Please design the on/off button in the robot's chest. Measure from the centre of the switch, on the face of its board: x across, y up, z forward.

The switch is 6 mm square. Its plunger top is at z = 5.0, moves 0.25 mm and needs 1.6 N. The chest opening is a shield through (0, −6.3), (±4.8, −5.3), (±7.8, 1.1) and (±4.4, 5.7), enlarged by 0.15 mm all round. The chest's inner face around it is at z = 5.3; its outer face is about 9 mm out and leans back 18°.

Two board bosses leave 19.4 mm free between them, centred on x = 0. The board beside the switch is bare and is screwed down at x = ±12.

The button must not fall out, must never hold the switch down, and must stand a child's thumb at 50 N. We need 50,000 a year, in white.

The switch can't take 50 N, so the button needs its own stops. Two 2 mm feet at x = ±8 stand 0.9 mm off the board, close to its screws. On the tip of the middle post sticks a self-adhesive disc of soft silicone (50 Shore A), 2.6 mm across and 1 mm thick. It stops 0.35 mm short of the plunger, so tolerances don't hold the switch down.

With a hard tip the switch would reach its end after 0.6 mm, and even feet only 0.7 mm off the board would come down too late. At 50 N in the middle, a 12 mm wide strip of the 1.6 mm board sags only about 0.09 mm more at the switch than at the feet, so the switch would take nearly the whole push. The disc, which rests on a ring of 4.2 mm² round the post's bore, gives about 0.1 mm at 1.6 N, so the switch reaches its end after 0.7 mm; 0.2 mm later the feet land, with less than 10 N on the switch, and take the rest.

A push near one side puts up to 50 N on one foot, about 0.7 mm from the button's wall. On a tab section of 4.2 × 1.2 mm that is 50 × 0.7 / 1.0 = 35 MPa, just within the strength of ABS.

The tabs span 18.6 mm behind the chest and keep the button in. The face leans 18° with the chest and carries a pad raised by 0.4 mm.

It is injection moulded and hollow, with side walls of 1.3 mm and a 1.6 mm face, so the face doesn't sink along its edges. Over a solid middle post it would: the post is 2.7 mm thick at its root, and the face with its pad only 2 mm. So the post has a 1.2 mm bore from its tip to the face, which leaves it a wall of about 0.7 mm. The sides narrow forward by 0.7° for release, and the gate can sit on a hidden tab.

The model, in build123d, shows the button without the disc, which is stuck on after moulding:

```python
"""Power button. The centre of the switch, on the face of its board, lies at (0, 222.5, 26) here; the axes are those of the brief."""

from math import copysign, cos, radians, sin, tan
from build123d import *

def slope(angle):
    return tan(radians(angle))


def flipped(points):
    return [(-x, y) for x, y in points[::-1]]


def symmetric(half):
    """A closed outline from its right half."""
    return half + [p for p in flipped(half) if p[0]]


def oblong(x0, y0, x1, y1):
    return [(x0, y0), (x1, y0), (x1, y1), (x0, y1)]


THIN_WALL = 1.6
DRAFT = 0.7
FAR = 70  # well beyond the button
SIDES = (1, -1)
BUTTON, BUTTON_Z = symmetric([(0, 216.2), (4.8, 217.2), (7.8, 223.6), (4.4, 228.2)]), 222.5
BUTTON_FACE = 37.2
BUTTON_TILT = 18
BUTTON_SEAT = 31.3
BUTTON_BEVEL, BUTTON_PAD = 0.9, (3, 0.4)  # margin and height of the pad on its face
BUTTON_FEET, BUTTON_STOP = [(side * 8, BUTTON_Z) for side in SIDES], 0.9  # they land on the board, beside its screws
BUTTON_GAP = 0.35  # before the plunger, so that no tolerance holds the switch down
BUTTON_DISC = 1  # thickness of the silicone disc on the middle post, which yields until the feet land
BUTTON_BORE = 1.2  # in the middle post, so that the face doesn't sink over it
MOTION_BOARD_FACE = 26
SWITCH_H = 5
SUB = Mode.SUBTRACT


def grown(points, by):
    """A closed outline moved outward."""
    ring = [Vector(*p) for p in points]
    turn = copysign(1, sum(a.cross(b).Z for a, b in zip(ring, ring[1:] + ring[:1])))
    normals = [(b - a).normalized().cross(Vector(0, 0, turn)) for a, b in zip(ring, ring[1:] + ring[:1])]
    return [tuple(p + (m + n) * (by / max(1 + m.dot(n), 0.3)))[:2] for p, m, n in zip(ring, normals[-1:] + normals, normals)]


def outline(points, z=0, r=0, smooth=False, halved=False):
    """A closed wire through the points: a polygon, with corners of radius r, or one smooth curve, whole or in two halves."""
    points = [Vector(x, y, z) for x, y in points]
    if smooth:
        curve = Edge.make_spline(points, periodic=True)
        return Wire([curve.trim(0, 0.5), curve.trim(0.5, 1)] if halved else [curve])
    wire = Wire.make_polygon(points)
    return Face(wire).fillet_2d(r, Face(wire).vertices()).outer_wire() if r else wire


def prism(points, z0, z1, draft=DRAFT, **style):
    """The outline at z0, growing by its draft toward z1; a negative draft narrows it."""
    if not draft:
        return Solid.extrude(Face(outline(points, z0, **style)), (0, 0, z1 - z0))
    return Solid.make_loft([outline(points, z0, **style), outline(grown(points, abs(z1 - z0) * slope(draft)), z1, **style)], ruled=True)


def post(d, z0, z1, at=(0, 0), draft=DRAFT):
    """A round post or hole, d across at z0, growing by its draft toward z1."""
    high, foot = abs(z1 - z0), Plane((*at, z0), x_dir=(0, 1, 0), z_dir=(0, 0, z1 - z0))
    return Solid.make_cone(d / 2, d / 2 + high * slope(draft), high, foot) if draft else Solid.make_cylinder(d / 2, high, foot)


face = lambda under: Plane((0, BUTTON_Z, BUTTON_FACE - under), x_dir=(1, 0, 0), z_dir=(0, sin(radians(BUTTON_TILT)), cos(radians(BUTTON_TILT))))
back = BUTTON_SEAT - 1.2
tip = MOTION_BOARD_FACE + SWITCH_H + BUTTON_GAP + BUTTON_DISC
with BuildPart() as hollow:
    add(prism(grown(BUTTON, -1.3), back - 1, FAR * 0.6, -DRAFT, r=1.2))
    split(bisect_by=face(THIN_WALL), keep=Keep.BOTTOM)
    fillet(hollow.faces().sort_by(Axis.Z)[-1].edges(), 0.7)
with BuildPart() as pad:
    add(prism(grown(BUTTON, -BUTTON_PAD[0]), BUTTON_SEAT, FAR * 0.6, -DRAFT, r=1))
    split(bisect_by=face(-BUTTON_PAD[1]), keep=Keep.BOTTOM)
with BuildPart() as button:
    add(prism(BUTTON, back, FAR * 0.6, -DRAFT, r=1.7))
    split(bisect_by=face(0), keep=Keep.BOTTOM)
    chamfer(button.faces().sort_by(Axis.Z)[-1].edges(), BUTTON_BEVEL)
    add([pad.part, prism(oblong(-9.3, BUTTON_Z - 2.4, 9.3, BUTTON_Z + 1.8), back, BUTTON_SEAT, 0, r=1)])  # tabs behind the shell
    add(hollow.part, mode=SUB)
    add([post(2, MOTION_BOARD_FACE + BUTTON_STOP, back, at) for at in BUTTON_FEET])
    add(post(2.6, tip, BUTTON_FACE - 1, (0, BUTTON_Z)))
    add(post(BUTTON_BORE, tip, BUTTON_FACE - THIN_WALL, (0, BUTTON_Z), -DRAFT), mode=SUB)

result = button.part
```
